- The detachable lower end of a compass leg; it carries the lead.
- Datum: its top face; x runs outward from its inner edge.
- Above: a glass-filled nylon tongue with a 5 mm thick collar, 9.1 mm wide, on the top face. Its tang goes down into this part: 5.2 × 3.0 mm with R0.45 corners, 8 mm long, tapered 2° a side, centred at x = 4.7. It must sit without play.
- A 1.5 × 8 mm spring pin locks the tang from the outer side, 5.1 mm down.
- Lead: 2.0 × 20 mm, leaning 4° inward, its point 44.3 mm down and close to the inner edge. It must hold 5 N and be changed by hand.
- Clamping: an M2 screw with a 2.3 mm knurled neck, 1.2 mm long, and a thumb nut. Together they suit 6 mm of thickness.
- Nothing may pass the inner edge: the other leg closes against it.
- 200,000 a year.

Socket, screw hole and tapering outline all come in one shot if I die cast it in zinc. Drilling the lead bore and pin hole and sawing one slit finish it, then tumbling and black paint.

It is 6 mm thick and 37.4 mm long, narrowing toward the tip. The socket is 5.4 × 3.2 mm with R0.9 corners. The tang's flat sides stand 0.1 mm clear and only its sharper corners crush in, by about 0.045 mm. That removes the play without stretching the 1.4 mm walls. The pin hole is blind, so the inner edge stays whole.

The lead bore is 2.05 mm and 14 mm deep, and leans 4°. About 13 mm of lead sits in it, so a slipping lead soon bottoms. A 0.6 mm slit runs 24 mm up from the tip and makes two springy jaws, which the screw draws together 8.5 mm above the tip.

Putting the point so near the inner edge leaves only about 0.4 mm of zinc beside the bore near the tip.

The model, in CadQuery:

```python
"""Lead holder. The origin is the leg's pivot, midway through the thickness: 93.9 mm above the holder's top face and 3.7 mm outward from its inner edge. z points up."""

from math import radians, sqrt, tan
import cadquery as cq

CAST_DRAFT = 1.7
PLAY = 0.1
RUN = 0.2
INNER = -3.7
OUTER = 7.3
EDGE_R = 0.4
TIP_X, TIP_Z, HEEL_R = 1.7, -131.3, 1.4
CORNER_R = 0.6
LEG_T = 6
PIN_D = 1.5
PIN_L = 8
HOLDER_Z = -93.9
CLAMP_X, CLAMP_Z, BORE_X, BORE_TILT = 0.7, -122.8, -2.3, 4
LEAD_D = 2
TANG_W = 5.4
TANG_T = 3.2
SOCKET_X = 1
SOCKET_L = 11
CROSS_PIN_AT = (-2.4, -99)
SOCKET_R = 0.9
SLIT_W = 0.6
SLIT_Z = -107
BORE_L = 14
BORE_PLAY = 0.05
SCREW_HOLE = 2.1


def drafted(outline, thickness, draft, radius=0):
    """An outline in XZ made solid, with draft from its middle plane to both faces, and rounded edges."""
    half = outline.extrude(thickness / 2, taper=draft)
    if radius:
        half = half.faces("<Y").edges().fillet(radius)
    return half.mirror("XZ", union=True)


def cored_hole(x, z, d):
    """A hole from front to back, d across in the middle, with draft toward both faces."""
    half = cq.Solid.makeCone(
        d / 2,
        d / 2 + LEG_T / 2 * tan(radians(CAST_DRAFT)),
        LEG_T / 2,
        cq.Vector(x, 0, z),
        cq.Vector(0, -1, 0),
    )
    return cq.Workplane(obj=half).mirror("XZ", union=True)


def drilled(d, depth):
    """A blind hole up the z axis, with the drill's point."""
    return (
        cq.Workplane("XZ")
        .polyline([(0, -1), (d / 2, -1), (d / 2, depth), (0, depth + 0.3 * d)])
        .close()
        .revolve(360, (0, 0, 0), (0, 1, 0))
    )


def tip_cuts(d):
    """Bore and slit of a tip clamp."""
    bore = (
        drilled(d + BORE_PLAY, BORE_L)
        .rotate((0, 0, 0), (0, 1, 0), BORE_TILT)
        .translate((BORE_X, 0, TIP_Z))
    )
    slit = cq.Workplane("XY", origin=(0, 0, TIP_Z - 1)).box(
        2 * OUTER, SLIT_W, SLIT_Z - TIP_Z + 1, centered=(True, True, False)
    )
    return bore.union(slit)


def tang(length, clear=0.0, radius=SOCKET_R):
    """The tongue's flat, tapered tang, or the socket that is cast for it. The tang's faces stand clear; its four sharper corners crush in."""
    profile = cq.Sketch().rect(TANG_W - 2 * clear, TANG_T - 2 * clear).vertices().fillet(radius).reset()
    return (
        cq.Workplane("XY", origin=(SOCKET_X, 0, HOLDER_Z + RUN))
        .placeSketch(profile)
        .extrude(-length - RUN, taper=2)
    )


machined = True

back = cq.Edge.makeThreePointArc(
    cq.Vector(TIP_X, TIP_Z), cq.Vector(4.4, -113), cq.Vector(6, HOLDER_Z)
)
back_r, back_at = back.radius(), back.arcCenter()


def back_corner(z, radius):
    """Centre x of a rounding inside the curved back, its centre at height z, and the point where it meets the back."""
    x = back_at.x + sqrt((back_r - radius) ** 2 - (z - back_at.y) ** 2)
    k = back_r / (back_r - radius)
    return x, (back_at.x + k * (x - back_at.x), back_at.y + k * (z - back_at.y))


heel_x, heel_end = back_corner(TIP_Z + HEEL_R, HEEL_R)
top_x, top_start = back_corner(HOLDER_Z - CORNER_R, CORNER_R)

outline = (
    cq.Workplane("XZ")
    .moveTo(INNER + CORNER_R, TIP_Z)
    .lineTo(heel_x, TIP_Z)
    .tangentArcPoint(heel_end, relative=False)
    .threePointArc((4.4, -113), top_start)
    .tangentArcPoint((top_x, HOLDER_Z), relative=False)
    .lineTo(INNER + CORNER_R, HOLDER_Z)
    .tangentArcPoint((INNER, HOLDER_Z - CORNER_R), relative=False)
    .lineTo(INNER, TIP_Z + CORNER_R)
    .tangentArcPoint((INNER + CORNER_R, TIP_Z), relative=False)
    .close()
)
holder = (
    drafted(outline, LEG_T, CAST_DRAFT, EDGE_R)
    .cut(cored_hole(CLAMP_X, CLAMP_Z, SCREW_HOLE))
    .cut(tang(SOCKET_L))
)
if machined:
    holder = holder.cut(tip_cuts(LEAD_D))
    # hole of the cross pin
    holder = holder.cut(
        drilled(PIN_D, PIN_L + PLAY)
        .translate((0, 0, -PIN_L))
        .rotate((0, 0, 0), (0, 1, 0), -90)
        .translate((CROSS_PIN_AT[0], 0, CROSS_PIN_AT[1]))
    )

result = holder
```
